Motor and encoder cables enter a small actuator through a splash-proof box, split through the cables' axes; this is its lower half, 3,000 a year, in a room 33 mm square. From the box's centre, x across and y rearwards, cables of 7 and 5.5 mm leave rearwards at x = 6.25 and -6.25, in grommets with 1.4 mm walls, 3 mm long, at y = 9.2; the housing's flat side, which the rear cover carries on from y = 6 except for a screw notch at x over 8.5 and y over 11.3, lies 7.5 mm below, under a 1 mm gasket to be squeezed to 0.7 mm, and has M2.5 threads at (±12.5, -12.5), M2 at (±9.5, 3), an M3 earth thread at (-3.9, 2.3), an 8.4 x 4.4 mm motor socket at (0, -8.2) and a wire notch round (4.2, 3.5), for a plug of 15 x 5 x 2.8 mm. The lid's rear screws, at (±12.5, 12.5), find no housing below; a pull must not reach the plugs, nor motor noise the encoder's cores.

The many pockets, and the need to screen the wires, lead to die-cast A380. The box is 30 mm square at the split, with 1.8 mm walls, a 1.5 mm floor and 1.5° of draft outside.

A cast wall 1.2 mm thick parts the room in two, so the earthed metal stands between the motor's cores and the encoder's. The floor has a window for each job: motor socket, earth screw, and one of 4.6 x 8 mm that the encoder plug passes lengthwise.

Each cable lies in a half-round seat. Its pocket squeezes the grommet's wall by 0.2 mm, and a rib behind it bites 0.3 mm into the jacket to take a pull.

Pads under the corners and the two M2 screws stand 0.7 mm proud and set the gasket's squeeze. The rear pad on the encoder cable's side hangs over the cover's notch and stands on its front 1.3 mm only, which is enough to stop a soft gasket. The front corner holes are clear, for long screws into the housing. The rear pair is tapped M2.5 in the base itself. All are drilled in a jig.

CAD program (build123d, mm):

```python
"""Box base."""

import math
from build123d import *

DRAFT = 0.5  # degrees, default of drawn_in; this part always gives its own
CORE_DRAFT = 3  # degrees, in the rooms and windows and on the pads
CAST_R = 0.6  # inside corner round the rooms' floors
CLEARANCE = {2: 2.2, 2.5: 2.9, 3: 3.4}
SOCKET_SLOT, SOCKET_SLOT_R, SOCKET_Z = (8.4, 4.4), 1.7, 24.3  # seat of the motor socket
BOX, BOX_HALF_H, BOX_Z, BOX_R = 30, 7.5, 32.5, 0.8
BOX_DRAFT = 1.5
BOX_SCREW_SQUARE = 25
BOX_WALL, BOX_FLOOR, BOX_BOSS, BOX_CLAMP_Y = 1.8, 1.5, 7, 6.5
GASKET_GAP = 0.7
STOP_SIDE, STOP_D = 4.8, 4.2  # pads that limit the gasket's squeeze
BASE_SCREWS = [(-9.5, 3), (9.5, 3)]
DIVIDER_AT, DIVIDER_T = (0.3, -4.7), 1.2  # corner of the earthed wall between the motor's cores and the encoder's
CORE_WINDOW_AT, CORE_WINDOW = (4.8, 1.5), (4.6, 8)  # the encoder plug passes it lengthwise
EARTH_AT, EARTH_WINDOW = (-3.9, 2.3), (6.6, 9.2)  # M3 in the housing itself, it holds nothing but the earth tag
CABLE_X = 6.25
ENCODER_CABLE_D, MOTOR_CABLE_D, CABLE_PLAY = 7, 5.5, 0.2
GROMMET_Y, GROMMET_L, GROMMET_WALL, GROMMET_SQUEEZE = 9.2, 3, 1.4, 0.2
GRIP_Y, GRIP_W, GRIP_BITE = 13, 1.2, 0.3  # rib that bites the jacket and takes a pull off the plugs
BOX_CORNERS = [(x * BOX_SCREW_SQUARE / 2, y * BOX_SCREW_SQUARE / 2) for y in (-1, 1) for x in (-1, 1)]  # the front pair first
BOX_FLOOR_Z = -BOX_HALF_H + GASKET_GAP + BOX_FLOOR
BOX_CABLES = [(CABLE_X, ENCODER_CABLE_D), (-CABLE_X, MOTOR_CABLE_D)]


def chamfered(corners):
    """The points of a closed turned section, with its chamfers worked out."""
    points = []
    for k, (d, z, *chamfer_size) in enumerate(corners):
        if not chamfer_size:
            points.append((d, z))
            continue
        for other_d, other_z, *_ in (corners[k - 1], corners[(k + 1) % len(corners)]):
            share = chamfer_size[0] / math.hypot((other_d - d) / 2, other_z - z)
            points.append((d + share * (other_d - d), z + share * (other_z - z)))
    return points


def half_section(corners):
    with BuildSketch(Plane.XZ) as section:
        Polygon(*[(d / 2, z) for d, z in chamfered(corners)], align=None)
    return section.sketch


def drawn_in(depth, angle=DRAFT):
    return depth * math.tan(math.radians(angle))


def box_half(high, inside):
    """One half of the cable box, from the split upward: a shell with two rooms, and the cables' seats with grommet pocket and gripping rib."""
    span = BOX - 2 * BOX_WALL
    with BuildPart() as half:
        with BuildSketch():
            RectangleRounded(BOX, BOX, BOX_R)
        extrude(amount=high, taper=BOX_DRAFT)
        with BuildSketch() as room:
            with Locations((0, (BOX_CLAMP_Y - span / 2) / 2)):
                Rectangle(span, BOX_CLAMP_Y + span / 2)
            with GridLocations(BOX, BOX, 2, 2):
                Rectangle(2 * BOX_BOSS, 2 * BOX_BOSS, mode=Mode.SUBTRACT)
            with Locations(DIVIDER_AT):
                Rectangle(DIVIDER_T, BOX, align=Align.MIN, mode=Mode.SUBTRACT)
                Rectangle(BOX, DIVIDER_T, align=Align.MIN, mode=Mode.SUBTRACT)
            fillet(room.vertices(), 1.2)
        extrude(amount=inside, taper=CORE_DRAFT, mode=Mode.SUBTRACT)
        fillet(half.edges().group_by(Axis.Z)[-2], CAST_R)
        for x, d in BOX_CABLES:
            hole, pocket, rib = d + CABLE_PLAY, d + 2 * (GROMMET_WALL - GROMMET_SQUEEZE), d - 2 * GRIP_BITE
            near, far = GROMMET_Y - GROMMET_L / 2 - 0.2, GROMMET_Y + GROMMET_L / 2 + 0.2
            seat = half_section([(0, BOX_CLAMP_Y - 1), (hole, BOX_CLAMP_Y - 1), (hole, near - 0.1), (pocket, near), (pocket, far), (hole, far + 0.1),
                                 (hole, GRIP_Y - GRIP_W / 2), (rib, GRIP_Y - GRIP_W / 4), (rib, GRIP_Y + GRIP_W / 4), (hole, GRIP_Y + GRIP_W / 2),
                                 (hole, BOX), (0, BOX)])
            with Locations(Location((x, 0, 0), (-90, 0, 0))):
                add(revolve(seat, Axis.Z, mode=Mode.PRIVATE), mode=Mode.SUBTRACT)
    return half.part


def box_base_shell():
    """The box's base as it leaves the die."""
    high, inset = BOX_HALF_H - GASKET_GAP, drawn_in(BOX_HALF_H, BOX_DRAFT)
    with BuildPart() as base:
        add(mirror(box_half(high, -BOX_FLOOR_Z), Plane.XY, mode=Mode.PRIVATE))
        with BuildSketch(Plane.XY.offset(-high)):
            spread = BOX - 2 * inset - STOP_SIDE
            with GridLocations(spread, spread, 2, 2):
                RectangleRounded(STOP_SIDE, STOP_SIDE, BOX_R)
            with Locations(*BASE_SCREWS):
                Circle(STOP_D / 2)
        extrude(amount=-GASKET_GAP, taper=CORE_DRAFT)
        with BuildSketch(Plane.XY.offset(BOX_FLOOR_Z)):
            with Locations((0, SOCKET_Z - BOX_Z)):
                RectangleRounded(SOCKET_SLOT[0] + 0.6, SOCKET_SLOT[1] + 0.6, SOCKET_SLOT_R)
            with Locations(CORE_WINDOW_AT):
                RectangleRounded(*CORE_WINDOW, 1)
            with Locations((EARTH_AT[0], EARTH_AT[1] - (EARTH_WINDOW[1] - EARTH_WINDOW[0]) / 2)):
                RectangleRounded(*EARTH_WINDOW, 2)
        extrude(amount=-BOX_FLOOR, taper=CORE_DRAFT, mode=Mode.SUBTRACT)
    return base.part


with BuildPart() as base:
    add(box_base_shell())
    for places, d in ((BOX_CORNERS[:2], CLEARANCE[2.5]), (BOX_CORNERS[2:], 2.5), (BASE_SCREWS, CLEARANCE[2])):  # the rear pair is tapped
        with Locations(*places):
            Hole(d / 2)

result = base.part
```
